A work light hangs by a stem whose 9 mm ball this part holds against the back of the head. Take as datum the point on the flat seat under the ball. The ball's centre is 6.2 mm out, and a rubber pad under it stands 2.4 mm high. The 6 mm stem points up, must turn, and must lean straight back through 90 degrees; from 16 mm along it, the hook's heel sweeps a 7.5 mm radius. M3 threads lie 6.8 mm up and 10.5 mm to each side. The housing's box begins 4.5 mm below the datum and stands 26 mm out. Folded, the hook hangs down over the box, 6 mm wide, centred 3.1 mm to the left as seen from the lamp's front, its outer face 33.4 mm out, and must be caught there. The pull is 30 N upward, outdoors; 50,000 a year.

Holding a ball and springing a catch in one piece suits injection-moulded glass-filled nylon (PA6-GF30). The ball enters from below, stem first, before the part is fitted to the housing. The slot for the stem is 6.3 mm wide, so the 9 mm ball cannot pull through it. The pad pushes the ball onto the slot's edges, which gives the friction. The slot runs out to the back for the lean and widens to 15.6 mm where the heel sweeps.

The body is 33 mm wide. Pockets beside the ball bring the M3 screw heads down to a 2 mm floor.

A tongue reaches round the edge of the box and carries two fingers, 1.5 mm thick and 6.3 mm apart. Barbs of 0.65 mm narrow the way to 5 mm, so each finger gives 0.5 mm as the 6 mm hook passes. The barbs lead in at a gentler angle than they let go.

The part in FreeCAD (millimetres):

```python
"""Hook retainer.

The origin lies in the plane of the seat, 42.5 mm below the point under the ball.
Seen from the lamp's front, x runs to the right and y up; z runs to the front, so what stands out at the back has negative z.
"""

import math

import FreeCAD as App
import Part
from FreeCAD import Vector

WALL = 2
FRAME_H = 110
BOX_D = 26
M3_CLEAR = 3.4
HOOK_T = 5
HOOK_Z = 2
HOOK_BACK, LAP_GAP = -6.1, 0.1
STEM_D = 6
STEM_L = 22.7
BALL_D = 9
BALL_Y = 42.5
BALL_Z = -6.2
BALL_PLAY = 0.1
RETAINER_W, RETAINER_Y, RETAINER_D, SOCKET_D, HEEL_ROOM = 33, (39.2, FRAME_H / 2), 22, 14, 15.6
RETAINER_SCREWS = [(-10.5, 49.3), (10.5, 49.3)]
TONGUE_W, TONGUE_Y, TONGUE_Z = 26, (30.5, 34.5), -BOX_D - 0.2  # the retainer reaches round the housing's edge
CLIP_X, CLIP_GAP, CLIP_T, CLIP_END, BARB, BARB_L = (HOOK_BACK - LAP_GAP) / 2, 6.3, 1.5, 14, 0.65, 4  # two fingers catch the stowed hook
BARB_Z = BALL_Z - STEM_L - HOOK_Z - HOOK_T / 2


def prism_x(points, x, length):
    """Outline of (y, z) points, extruded from x to the right."""
    outline = [Vector(x, y, z) for y, z in points]
    return Part.Face(Part.makePolygon(outline + outline[:1])).extrude(Vector(length, 0, 0))


def prism_y(points, y, length):
    """Outline of (x, z) points, extruded from y upward."""
    outline = [Vector(x, y, z) for x, z in points]
    return Part.Face(Part.makePolygon(outline + outline[:1])).extrude(Vector(0, length, 0))


def rounded(width, height, radius, depth, taper):
    """Block with rounded corners, from z = 0 to the back; a positive taper narrows it."""
    end = radius - depth * math.tan(math.radians(taper))
    x, y = width / 2 - radius, height / 2 - radius
    across = prism_y([(-x - radius, 0), (x + radius, 0), (x + end, -depth), (-x - end, -depth)], -y, 2 * y)
    upright = prism_x([(-y - radius, 0), (y + radius, 0), (y + end, -depth), (-y - end, -depth)], -x, 2 * x)
    corners = []
    for i, (cx, cy) in enumerate([(x, y), (-x, y), (-x, -y), (x, -y)]):
        corner = Part.makeCone(end, radius, depth, Vector(cx, cy, -depth), Vector(0, 0, 1), 90)
        corner.rotate(Vector(cx, cy, 0), Vector(0, 0, 1), 90 * i)
        corners.append(corner)
    return across.fuse([upright] + corners).removeSplitter()


def ball_room():
    """The ball's way into the retainer, open below and toward the housing; the pad presses the ball on the slot's edges."""
    r, z = BALL_D / 2 + BALL_PLAY, BALL_Z + 1.4 * BALL_PLAY
    mouth = r - z * math.tan(math.radians(3))
    centre = Vector(0, BALL_Y, z)
    way_out = Part.makeCylinder(r, BALL_D, centre, Vector(0, -1, 0))
    way_in = Part.makeCone(r, mouth, -z, centre, Vector(0, 0, 1), 180).fuse(
        prism_y([(-r, z), (r, z), (mouth, 0), (-mouth, 0)], BALL_Y - 2 * r, 2 * r)
    )
    return Part.makeSphere(r, centre).fuse(way_out).fuse(way_in).removeSplitter()


low, high = RETAINER_Y
middle, slot, back = (low + high) / 2, STEM_D + 0.3, TONGUE_Z - WALL

barb = prism_y(  # 45 degrees to let go, 34 to lead in
    [
        (CLIP_GAP / 2 + x, BARB_Z + z)
        for x, z in [(0.2, TONGUE_Z - BARB_Z), (0, TONGUE_Z - BARB_Z), (-0.08, 0.1), (-BARB, 0.2 - BARB), (-BARB, -0.1 - BARB), (0.2, -2)]
    ],
    CLIP_END + 0.5,
    BARB_L,
)
finger_l, finger_d = TONGUE_Y[1] - CLIP_END - 0.5, TONGUE_Z - BARB_Z + 2
inset = finger_d * math.tan(math.radians(0.6))
finger = Part.makeWedge(0, 0, 0, inset, inset, CLIP_T, finger_d, finger_l, finger_l - inset, CLIP_T - inset)
finger.rotate(Vector(0, 0, 0), Vector(1, 0, 0), -90)
finger.translate(Vector(CLIP_GAP / 2, CLIP_END, TONGUE_Z))
finger = finger.fuse(barb)
fingers = finger.fuse(finger.mirror(Vector(0, 0, 0), Vector(1, 0, 0)))
fingers.translate(Vector(CLIP_X, 0, 0))

body = rounded(RETAINER_W, high - low, 3, -back, 0.7)
body.translate(Vector(0, middle, 0))
slope = prism_x([(high, -RETAINER_D), (low + WALL + 1, back), (high, back)], -RETAINER_W, 2 * RETAINER_W)
tongue = prism_x(
    [(low, 0), (low - 0.4, TONGUE_Z), (TONGUE_Y[0], TONGUE_Z), (TONGUE_Y[0], back), (low + 1, back), (low + 1, 0)],
    -TONGUE_W / 2,
    TONGUE_W,
)
pockets = []
for x, _ in RETAINER_SCREWS:
    pocket = rounded(8.4, high - low - 2 * WALL, 1, -back, -0.7)
    pocket.translate(Vector(x, middle, -WALL))
    pockets.append(pocket)

# slot for the stem, wider where the hook's heel swings
y = TONGUE_Y[1]
stem_arc = Part.Arc(
    Vector(slot / 2, y, BALL_Z),
    Vector(0, y, BALL_Z + slot / 2),
    Vector(-slot / 2, y, BALL_Z),
).toShape()
stem_sides = Part.makePolygon([
    Vector(-slot / 2, y, BALL_Z),
    Vector(-slot / 2 - 0.3, y, BALL_Z - RETAINER_D),
    Vector(slot / 2 + 0.3, y, BALL_Z - RETAINER_D),
    Vector(slot / 2, y, BALL_Z),
])
stem_slot = Part.Face(Part.Wire([stem_arc] + stem_sides.Edges)).extrude(Vector(0, FRAME_H, 0))
heel_slot = prism_y(
    [
        (HEEL_ROOM / 2, -SOCKET_D),
        (-HEEL_ROOM / 2, -SOCKET_D),
        (-HEEL_ROOM / 2 - 0.4, -SOCKET_D - RETAINER_D),
        (HEEL_ROOM / 2 + 0.4, -SOCKET_D - RETAINER_D),
    ],
    TONGUE_Y[1],
    FRAME_H,
)

retainer = body.cut(slope).fuse(tongue).removeSplitter()
for pocket in pockets:
    retainer = retainer.cut(pocket)
retainer = retainer.cut(stem_slot).cut(heel_slot).cut(ball_room())
for x, y in RETAINER_SCREWS:
    retainer = retainer.cut(Part.makeCylinder(M3_CLEAR / 2, -back, Vector(x, y, back)))
retainer = retainer.fuse(fingers).removeSplitter()

result = retainer
Part.show(result)
```
